A round tool coupling stands on the curved flank of a housing. A visible trim piece must fill the gap between them all round.

Take the coupling's axis as datum, with z = 0 at its mounting plane and the housing on the minus side (mm).

- Above: a flat ring, 71 outside and 60.2 inside, whose underside lies at z = -2. The trim should run flush with its outside.
- Below: the housing, flat at z = -4.5 for 8.5 either side of the axis, then falling away at R31 about z = -35.5. It is straight in the other direction.
- Inside: a rubber seal, 66.4 across, which must not be pinched.
- Load: only finger pressure and light clamping between ring and housing.
- Dark, with no mark of manufacture in view.
- Quantity: 1,000 a year.

The piece is a short tube whose lower end follows the housing. That end is a saddle curve, slow to mill but free in a mould, so it is moulded in black PC-ABS.

It is 71 mm across at the rim and 66.6 inside, which leaves 0.1 mm a side to the seal. The wall is 2.2 mm there. Both faces have 0.25 mm of draft a side over 22 mm, so the wall thins toward the housing.

Cutting the tube with the housing's own surface gives a height of 2.5 mm over the flat and about 18 mm at the sides. The outer edge runs out sharp there, at about 30°. It looks like part of the housing, but it is the place that will chip first.

The gate sits in a pocket 6 mm across and 0.8 deep in the rim's inner edge. The flat ring covers it, a 0.7 mm land hides it from the side, and the trimmed stub stays below the rim.

The part in FreeCAD (millimetres):

```python
"""Saddle."""

import math
import FreeCAD as App
import Part
from FreeCAD import Vector

CORNER, CORNER_R = (-45.5, 8.5), 31
SHELL_Z = 78.5
GASKET_Z = 228.5
COUPLING_X, COUPLING_Z, COUPLING_D = -81, 153, 71
ACCENT_T = 2
SADDLE_WALL = 2.2
SADDLE_DRAFT = 0.25
GATE_POCKET_D, GATE_POCKET_DEPTH, GATE_POCKET_TAPER, GATE_LAND = 6, 0.8, 0.1, 0.7  # the stub of the saddle's gate stays clear of the flat ring


def shell_from_coupling():
    """The coupling's side of the housing as a solid, placed so that z = 0 is the coupling's mounting plane."""
    x, y, z = CORNER[1], COUPLING_Z - GASKET_Z, COUPLING_X - CORNER[0]
    top, side, diagonal = z + CORNER_R, x + CORNER_R, CORNER_R * math.sqrt(0.5)
    left, right = Vector(-side, y, z), Vector(side, y, z)
    top_left, top_right = Vector(-x, y, top), Vector(x, y, top)
    edges = [
        Part.Arc(left, Vector(-x - diagonal, y, z + diagonal), top_left).toShape(),
        Part.LineSegment(top_left, top_right).toShape(),
        Part.Arc(top_right, Vector(x + diagonal, y, z + diagonal), right).toShape(),
        Part.LineSegment(right, left).toShape(),
    ]
    return Part.Face(Part.Wire(edges)).extrude(Vector(0, GASKET_Z - SHELL_Z, 0))


def gate_pocket():
    """In the inner edge of the saddle's rim; the land outside it hides it."""
    x = (COUPLING_D - GATE_POCKET_D) / 2 - GATE_LAND
    return Part.makeCone(GATE_POCKET_D / 2 - GATE_POCKET_TAPER, GATE_POCKET_D / 2, GATE_POCKET_DEPTH,
                         Vector(x, 0, -ACCENT_T - GATE_POCKET_DEPTH))


bore, deep = COUPLING_D - 2 * SADDLE_WALL, -ACCENT_T - 22
height = -ACCENT_T - deep
saddle = Part.makeCone(COUPLING_D / 2 - SADDLE_DRAFT, COUPLING_D / 2, height, Vector(0, 0, deep))
saddle = saddle.cut(Part.makeCone(bore / 2 + SADDLE_DRAFT, bore / 2, height, Vector(0, 0, deep)))
saddle = saddle.cut(shell_from_coupling())
saddle = saddle.cut(gate_pocket())

result = saddle
Part.show(result)
```
